Cover for a benchtop engraving mill's base: socket panel, chip floor, control slope, front. Datum (x,y,z): side plates' rear edge, centre, bench; forward negative, left positive.

Side plates: inner faces y ±232, rear edges tapped M3 at y ±236, z 65. Posts stand on the floor inside them and cover these edges from z 110 up; cables rise in the left one. Cross plates: tops z 112.5, M3 at x −65/−431, y 0/±88. Tray lips: x 0 and −494.5, M3 at y ±112, z 26.

A table at z 118 rides on 6.35 mm bars at y ±72, sweeping x −384 to −74.

Rear (y,z): USB 13x12 (137,40); switch 12.8x19.1 (171,42.5); jack 8 mm (206,41). Floor (x,y): grommet 47x13 (−33,221.5); M6 switch (−443,175).

Slope, 42° down to x −496, z 74: 22 mm stop, y 190; 7 mm knob, y 130; board centred y −70, M3 standoffs (±88,0), (0,±12), 8 mm keys (−72,0), (−54,0), (−36,0), (−18,0), (16,0), (30,±10), (44,0), (68,±10), rightward, up-slope.

300 yearly.

Four surfaces meet here, and a joint between any two would let chips into the base. So I make them from one 1.52 mm steel sheet, laser-cut, bent three times and painted.

The floor lies on the cross plates with its top at z 114, which leaves the table 4 mm. The two slots are 326 x 12.5 mm: 3 mm free on each side of a bar, and a few millimetres past each end of its sweep. Wider slots would only pass more chips.

Between the side plates the sheet is 463.4 mm wide, 0.3 mm short of each plate. Below z 110 the rear panel widens to cover the plates' edges, where its two outer screws go in. All cut-outs for sockets, keys and controls are cut in the flat blank, so they need no second set-up. The key holes are 9 mm for 8 mm caps. The cut edges get a 0.2 mm break.

The model, in build123d:

```python
"""Deck. Lower rear panel, deck, keypad slope and front, in one sheet."""

import math
from build123d import *

DECK_T = 1.52
SIDE_T = 7.94
DECK_R = 2
SHEET_BREAK = 0.2  # the cut edges of panels too large for the tumbler are brushed
CLEAR = {3: 3.4, 4: 4.5, 5: 5.5}
CLINCH_D = 4.2  # hole for M3 clinch nuts and standoffs
SEAM = 0.3
FRONT = (-1, 0, 0)
RIGHT = (0, -1, 0)
UP = (0, 0, 1)
BOTH = (-1, 1)
INNER = 232  # half the width between the side plates
OUTER = INNER + SIDE_T
EDGE_Y = INNER + SIDE_T / 2  # the covers are screwed into the plates' edges
FOOT_H = 15
NOSE_ANGLE = 42
NOSE_RUN = 1 / math.tan(math.radians(NOSE_ANGLE))
CROSS_X = (-65, -431)
CROSS_Z, CROSS_H = FOOT_H + DECK_T, 96
DECK_Z = CROSS_Z + CROSS_H + DECK_T
DECK_SCREW_Y = (-88, 0, 88)
PANEL_X, PANEL_Z = -496, 74  # foot of the keypad's slope
SLOT_Y, SLOT_W, SLOT_ENDS = 72, 12.5, (-394, -68)
SKIRT_Y = 112
SKIRT_Z = 26
USB_AT, USB_CUT = (137, 40), (13, 12)  # USB type B socket, shell 12 x 11
ROCKER_AT, ROCKER_CUT = (171, 42.5), (12.8, 19.1)
JACK_AT, JACK_CUT = (206, 41), 8.2
PANEL_SCREW_Z = 65
DUCT_X, DUCT_Y, DUCT_L, DUCT_W, GROMMET = -33, 221.5, 44, 10, 1.5  # cable way up the left post
INTERLOCK_X = -443
INTERLOCK_Y = 175
STOP_U, STOP_HOLE, KEYPAD_U = -190, 22.3, 70
KNOB_U = -130
KNOB_HOLE = 7.3
KEYS = [(-72, 0), (-54, 0), (-36, 0), (-18, 0), (16, 0), (30, 10), (30, -10), (44, 0), (68, 10), (68, -10)]
KEY_HOLE = 9
KEYPAD_HOLES = [(-88, 0), (0, 12), (0, -12), (88, 0)]


def at(point, normal=UP):
    """A place whose z axis points out of the work along normal."""
    return Location(Plane(point, z_dir=normal))


def on(normal, points):
    return Locations(*[at(p, normal) for p in points])


def drill(d, depth):
    Cylinder(d / 2, depth, align=(Align.CENTER, Align.CENTER, Align.MAX), mode=Mode.SUBTRACT)


def brick(xs, ys, zs, mode=Mode.ADD):
    with Locations(tuple(sum(span) / 2 for span in (xs, ys, zs))):
        Box(*(abs(b - a) for a, b in (xs, ys, zs)), mode=mode)


def outline(corners, plane=Plane.XY):
    """A sketch through corners (x, y) or (x, y, radius)."""
    turn = sum(a[0] * b[1] - a[1] * b[0] for a, b in zip(corners, corners[1:] + corners[:1]))
    with BuildSketch(plane) as sketch:
        Polygon(*[c[:2] for c in corners[:: 1 if turn > 0 else -1]], align=None)
        for x, y, radius in (c for c in corners if len(c) > 2):
            fillet(sketch.vertices().sort_by_distance((x, y, 0))[0], radius)
    return sketch.sketch


def folded(line, t, radius, plane):
    """The section of a bent sheet: line runs along one face, and the metal lies to its left."""
    points = [Vector(p) for p in line]
    ways = [(b - a).normalized() for a, b in zip(points, points[1:])]
    near, far = [], []
    for p, a, b in zip(points, ways[:1] + ways, ways + ways[-1:]):
        q = p + Vector(-a.Y - b.Y, a.X + b.X) * (t / (1 + a.dot(b)))
        turn = a.cross(b).Z
        radii = [(), ()] if abs(turn) < 1e-6 else [(radius + t,), (radius,)][:: 1 if turn > 0 else -1]
        near.append((p.X, p.Y, *radii[0]))
        far.append((q.X, q.Y, *radii[1]))
    return outline(near + far[::-1], plane)


def cut_edges(sheet, t):
    """The square edges along both faces of a sheet, without those of its round holes."""
    normals = {}
    for face in sheet.faces():
        for edge in face.edges():
            normals.setdefault(edge, []).append(face.normal_at(edge @ 0.5))
    square = [edge for edge, both in normals.items() if abs(both[0].dot(both[-1])) < 0.01]
    return [edge for edge in square if not edge.is_closed and abs(edge.length - t) > 0.001]


def slope(a, b):
    """The plane on the outside of a face that falls from a to b (x, z) toward the front; its x points to the operator's right."""
    return Plane(((a[0] + b[0]) / 2, 0, (a[1] + b[1]) / 2), x_dir=RIGHT, z_dir=(b[1] - a[1], 0, a[0] - b[0]))


DECK_BROW = (PANEL_X + (DECK_Z - PANEL_Z) * NOSE_RUN, DECK_Z)
PANEL = slope(DECK_BROW, (PANEL_X, PANEL_Z))


def duct(plane, margin=GROMMET):
    """A cable slot, with room for its grommet."""
    with BuildSketch(plane) as sketch:
        SlotOverall(DUCT_L + 2 * margin, DUCT_W + 2 * margin)
    return sketch.sketch


brushed = True

line = [(DECK_T, FOOT_H), (DECK_T, DECK_Z), DECK_BROW, (PANEL_X, PANEL_Z), (PANEL_X, FOOT_H + 4)]
with BuildPart() as deck:
    extrude(folded(line, DECK_T, DECK_R, Plane.XZ), INNER - SEAM, both=True)
    brick((0, DECK_T), (-OUTER, OUTER), (FOOT_H, DECK_Z - 4 - SEAM))
    with BuildSketch(Plane.XY.offset(DECK_Z)):
        with Locations(*[(sum(SLOT_ENDS) / 2, s * SLOT_Y) for s in BOTH]):
            SlotOverall(SLOT_ENDS[1] - SLOT_ENDS[0], SLOT_W)
    extrude(amount=-DECK_T, mode=Mode.SUBTRACT)
    extrude(duct(Plane((DUCT_X, DUCT_Y, DECK_Z))), -DECK_T, mode=Mode.SUBTRACT)
    with BuildSketch(Plane.YZ):
        for centre, size in ((USB_AT, USB_CUT), (ROCKER_AT, ROCKER_CUT)):
            with Locations(centre):
                Rectangle(*size)
        with Locations(JACK_AT):
            Circle(JACK_CUT / 2)
        with Locations(*[(s * y, z) for s in BOTH for y, z in ((EDGE_Y, PANEL_SCREW_Z), (SKIRT_Y, SKIRT_Z))]):
            Circle(CLEAR[3] / 2)
    extrude(amount=DECK_T, mode=Mode.SUBTRACT)
    with BuildSketch(PANEL):
        for u, d in ((STOP_U, STOP_HOLE), (KNOB_U, KNOB_HOLE)):
            with Locations((u, 0)):
                Circle(d / 2)
        for places, d in ((KEYS, KEY_HOLE), (KEYPAD_HOLES, CLINCH_D)):
            with Locations(*[(KEYPAD_U + u, v) for u, v in places]):
                Circle(d / 2)
    extrude(amount=-DECK_T, mode=Mode.SUBTRACT)
    with on(UP, [(x, y, DECK_Z) for x in CROSS_X for y in DECK_SCREW_Y]):
        drill(CLEAR[3], DECK_T)
    with on(UP, [(INTERLOCK_X, INTERLOCK_Y, DECK_Z)]):
        drill(6.2, DECK_T)
    with on(FRONT, [(PANEL_X, s * SKIRT_Y, SKIRT_Z) for s in BOTH]):
        drill(CLEAR[3], DECK_T)
    if brushed:
        chamfer(cut_edges(deck, DECK_T), SHEET_BREAK)

result = deck.part
```
